On the rotor side of an alternator rectifier, this part steers the cooling air and holds the stator's leads off the fan. Datum: first fixing axis, z 0 on the terminal board's face, x toward the second fixing, y up, z toward the rotor. Sizes in mm.

- Fixings at (0, 0) and (85, 0): rivets 7.9 across. Washers, 14 across, press on this part at z 3.2 with 0.8 kN each. Disc springs, 16 across, stand on them up to z 8.4.
- Diode tabs at x 25, 45, 65, y ±11, up to z 3.2, and stator tabs at x 11, 31, 51, y −12 to −6, up to z 9.2. All are welded after this part is fitted.
- The leads gather within 20 of (20, −13). Screen them on their lower side as far as z 25.
- The fan draws air along z, at about 110 °C.
- Room: y −42 to 47, z up to 36.
- Keep it cheap; tools have no side cores. 200,000 a year.

The part is a shield in moving air at 110 °C and carries little beyond the washers' clamp, so I choose PA6 with 30 % glass, which costs less than a high-heat plastic. Creep under the clamp is to be tested.

- A shallow pan with a 2 mm floor forms the body. A slot of 63 × 14 mm bares the stator tabs and the lower diode tabs, and a notch open at the top bares the upper ones. Both also pass air, as do two windows lower down.
- The skirt is an arc of 25 mm radius about (20, −13), 2 mm thick at its foot, 1.5 at its tip and 1.1 in the flute on its outside, that covers 117° on the lower side and reaches z 30. Its inside leaves almost 23 mm for the leads.
- At each fixing a conical pad, 17 mm across, holds the floor 1.2 mm off the board. Under the washer the clamp makes about 8 MPa.
- Two upright horns leave the top open between them.
- Skirt, pan and openings all draw along z, so the mould needs no side cores.

The model, in CadQuery:

```python
"""Air baffle. Z starts 4.8 behind the brief's datum: the terminal board's face lies at BOARD_FRONT."""

import math

import cadquery as cq

DRAFT = 1
STEEP_DRAFT = 10
MOUNT_PITCH = 85  # the alternator's two M4 screws pass through the rivets and are tightened to 2.5 N m
MIDDLE = MOUNT_PITCH / 2
FREE_HOLE = 8.2
BOARD_FRONT = 4.8
PAN_BACK, PAN_RIM, WALL = 6, 11.8, 2
HUB_R, PAN_TOP, PAN_SIDE, PAN_KNEE, PAN_CORNER = 10.3, 11.5, 2, -19, 2.5
FLANGE_R, FLANGE_TOP, FLANGE_EDGE, FLANGE_FOOT, FLANGE_T = 13, 8, -2.3, -24.7, 1.4
HORN_T, HORN_ROOT, HORN_PANEL = 2.9, 4, 0.3
HORN_FLARE = (6, 29)  # the tall horn widens so much, from this height down
HUB_RIB, HUB_RIB_H = (3.7, 7.4), 0.8
GUSSET_L, GUSSET_H = 3, 1.5
HORNS = [(6, 14, 43), (MOUNT_PITCH, 11, 22)]  # middle, width, top
SKIRT_AT, SKIRT_R, SKIRT_ARC, SKIRT_TIP, SKIRT_CORNER, SKIRT_DRAFT = (20, -13), 25, (209, 327), 35, 5.5, 0.5
SKIRT_STEP = 0.2  # the skirt stands this far inside the pan's wall
PAN_LEAVES, PAN_BOTTOM_END = 303, 72  # where the pan's wall leaves the skirt, and ends
FLUTE_ANGLE, FLUTE_W, FLUTE_DEPTH, FLUTE_END = 246, 7, 0.9, 28.7
PAN_NOTCH = (20.5, 4.5, 70, 22)  # left, bottom, right, top; bares the positive diodes' tabs
PAN_WINDOWS = [(7.3, -17, 70, -3), (12, -29.5, 33, -20), (46, -29.5, 69, -20)]  # for air, weld tabs and electrodes
WINDOW_R = 3.5
STANDOFF_D = 17


def level(z):
    return cq.Workplane("XY", origin=(0, 0, z))


def discs(d, start, end, angle=DRAFT):
    """A disc round each of the two mounting screws."""
    disc = level(start).circle(d / 2).extrude(end - start, taper=angle)
    return disc.union(disc.rotate((MIDDLE, 0, 0), (MIDDLE, 0, 1), 180))


def bar(x, low, high, width, start, end):
    return level(start).center(x, (low + high) / 2).rect(width, high - low).extrude(end - start, taper=DRAFT)


def slot(x, low, high, width, start, end, angle=DRAFT):
    return (
        level(start)
        .center(x, (low + high) / 2)
        .slot2D(high - low, width, 90)
        .extrude(end - start, taper=angle)
    )


def window(box, start, end):
    """A cutter with round corners, widening from one level to the other."""
    left, bottom, right, top = box
    outline = cq.Sketch().rect(right - left, top - bottom).vertices().fillet(WINDOW_R)
    return (
        level(start)
        .center((left + right) / 2, (bottom + top) / 2)
        .placeSketch(outline)
        .extrude(end - start, taper=-DRAFT)
    )


def on_skirt(angle, r=SKIRT_R):
    a = math.radians(angle)
    return (SKIRT_AT[0] + r * math.cos(a), SKIRT_AT[1] + r * math.sin(a))


def pan_body():
    near, leaves = on_skirt(SKIRT_ARC[0]), on_skirt(PAN_LEAVES)
    depth = PAN_BACK - PAN_RIM
    tray = (
        level(PAN_RIM)
        .polyline([
            (PAN_SIDE, PAN_TOP), (PAN_SIDE, near[1]), (SKIRT_AT[0], leaves[1]), (PAN_BOTTOM_END, leaves[1]),
            (MOUNT_PITCH - PAN_SIDE, PAN_KNEE), (MOUNT_PITCH - PAN_SIDE, PAN_TOP),
        ])
        .close()
        .extrude(depth, taper=DRAFT)
    )
    # the round part under the skirt ends at the line from the knee to the skirt's near end
    dx, dy = near[0] - PAN_SIDE, near[1] - PAN_KNEE
    upper = (PAN_SIDE - dx / 2, PAN_KNEE - dy / 2)
    lower = (near[0] + dx, near[1] + dy)
    side = (
        level(PAN_RIM)
        .polyline([
            upper, lower, (SKIRT_AT[0], SKIRT_AT[1] - 2 * SKIRT_R), (SKIRT_AT[0] + 2 * SKIRT_R, upper[1]),
        ])
        .close()
        .extrude(depth, taper=DRAFT)
    )
    bowl = level(PAN_RIM).center(*SKIRT_AT).circle(SKIRT_R).extrude(depth, taper=DRAFT).intersect(side)
    return (
        tray.union(bowl)
        .faces("<Z").edges("%CIRCLE").fillet(PAN_CORNER)
        .union(discs(2 * HUB_R, PAN_RIM, PAN_BACK))
        .cut(window(PAN_NOTCH, PAN_RIM, PAN_BACK))
    )


def pan_room(pan):
    """The inside of the pan, widening from the floor up."""
    outline = pan.faces(">Z").wires().val()
    low, high = PAN_BACK + WALL, PAN_RIM + 2 * HORN_T
    widening = (high - low) * math.tan(math.radians(DRAFT))
    bottom = outline.offset2D(-WALL)[0].moved(cq.Location((0, 0, low - PAN_RIM)))
    top = outline.offset2D(widening - WALL)[0].moved(cq.Location((0, 0, high - PAN_RIM)))
    return cq.Workplane(obj=cq.Solid.makeLoft([bottom, top], True))


def flute():
    """The shallow recess along the outside of the skirt."""
    length = FLUTE_END - PAN_BACK
    widening = length * math.tan(math.radians(SKIRT_DRAFT))
    return (
        level(PAN_BACK)
        .center(*on_skirt(FLUTE_ANGLE, SKIRT_R - FLUTE_DEPTH + WALL))
        .transformed(rotate=(0, 0, FLUTE_ANGLE - 90))
        .rect(FLUTE_W + 2 * widening, 2 * WALL + 2 * widening)
        .extrude(length, taper=SKIRT_DRAFT)
    )


floor = PAN_BACK + WALL

flange_top = PAN_RIM + FLANGE_T
flange = (
    discs(2 * FLANGE_R, PAN_RIM, flange_top)
    .intersect(bar(MIDDLE, -2 * FLANGE_R, FLANGE_TOP, 2 * MOUNT_PITCH, PAN_RIM, flange_top))
    .union(bar(FLANGE_EDGE + 2 * WALL, FLANGE_FOOT, 0, 4 * WALL, PAN_RIM, flange_top))
)

# the opening between the horns feeds the fan
horn_top = PAN_RIM + HORN_T
(tall_x, tall_width, tall_top), (short_x, short_width, short_top) = HORNS
edge = tall_x + tall_width / 2
flare_end = edge + HORN_FLARE[0]
slope = HORN_FLARE[0] / (HORN_FLARE[1] - PAN_TOP)
opening = (
    cq.Sketch()
    .polygon([
        (flare_end, PAN_TOP),
        (short_x - short_width / 2, PAN_TOP),
        (short_x - short_width / 2, tall_top),
        (edge - slope * (tall_top - HORN_FLARE[1]), tall_top),
        (flare_end, PAN_TOP),
    ])
    .vertices()
    .fillet(HORN_ROOT)
)
shoulder = PAN_TOP + HORN_ROOT + 0.5
horns = (
    level(PAN_RIM)
    .polyline([
        (tall_x, WALL), (short_x, WALL), (short_x, shoulder), (flare_end, shoulder),
        (flare_end, HORN_FLARE[1] + HORN_ROOT), (tall_x, HORN_FLARE[1] + HORN_ROOT),
    ])
    .close()
    .extrude(HORN_T)
    .cut(level(PAN_RIM).placeSketch(opening).extrude(HORN_T, taper=-DRAFT))
    .cut(window(PAN_NOTCH, PAN_RIM, horn_top))
)
for x, width, top in HORNS:
    horns = horns.union(slot(x, 0, top, width, PAN_RIM, horn_top))

# leaves a rim round the back of the tall horn
panel = slot(
    tall_x, PAN_TOP + WALL, tall_top - WALL, tall_width - 2 * WALL, PAN_RIM, PAN_RIM + HORN_PANEL, STEEP_DRAFT
)

skirt_start, skirt_end = SKIRT_ARC[0] + 1, SKIRT_ARC[1]
skirt_outer = SKIRT_R - SKIRT_STEP
skirt_h = SKIRT_TIP - floor
sector = (
    level(floor)
    .polyline(
        [SKIRT_AT] + [on_skirt(a, 2 * SKIRT_R) for a in (skirt_start, (skirt_start + skirt_end) / 2, skirt_end)]
    )
    .close()
    .extrude(skirt_h, taper=SKIRT_DRAFT)
)
skirt = (
    level(floor).center(*SKIRT_AT).circle(skirt_outer).extrude(skirt_h, taper=SKIRT_DRAFT)
    .cut(level(floor).center(*SKIRT_AT).circle(skirt_outer - WALL).extrude(skirt_h, taper=-SKIRT_DRAFT))
    .intersect(sector)
    .faces(">Z").edges("%LINE").fillet(SKIRT_CORNER)
)
root = on_skirt(skirt_start, skirt_outer - WALL / 2)
gusset = (
    cq.Workplane(
        cq.Plane(
            origin=(root[0], root[1], flange_top),
            xDir=(0, 0, 1),
            normal=(root[0] - SKIRT_AT[0], root[1] - SKIRT_AT[1], 0),
        )
    )
    .polyline([(0, -GUSSET_H), (0, GUSSET_H), (2 * GUSSET_L, -GUSSET_H)])
    .close()
    .extrude(0.3 * WALL, both=True)
)
skirt = skirt.union(gusset)

pan = pan_body()
baffle = (
    pan
    .union(bar(WALL - HUB_R, HUB_RIB[0], HUB_RIB[1], 2 * WALL, PAN_RIM, PAN_RIM - HUB_RIB_H))
    .union(flange)
    .union(horns)
    .cut(panel)
    .cut(pan_room(pan))
    .union(skirt)
    .cut(flute())
    .union(discs(STANDOFF_D, PAN_BACK, BOARD_FRONT, STEEP_DRAFT))
    .cut(discs(FREE_HOLE, floor, BOARD_FRONT, -DRAFT))
)
for box in PAN_WINDOWS:
    baffle = baffle.cut(window(box, floor, PAN_BACK))

result = baffle
```
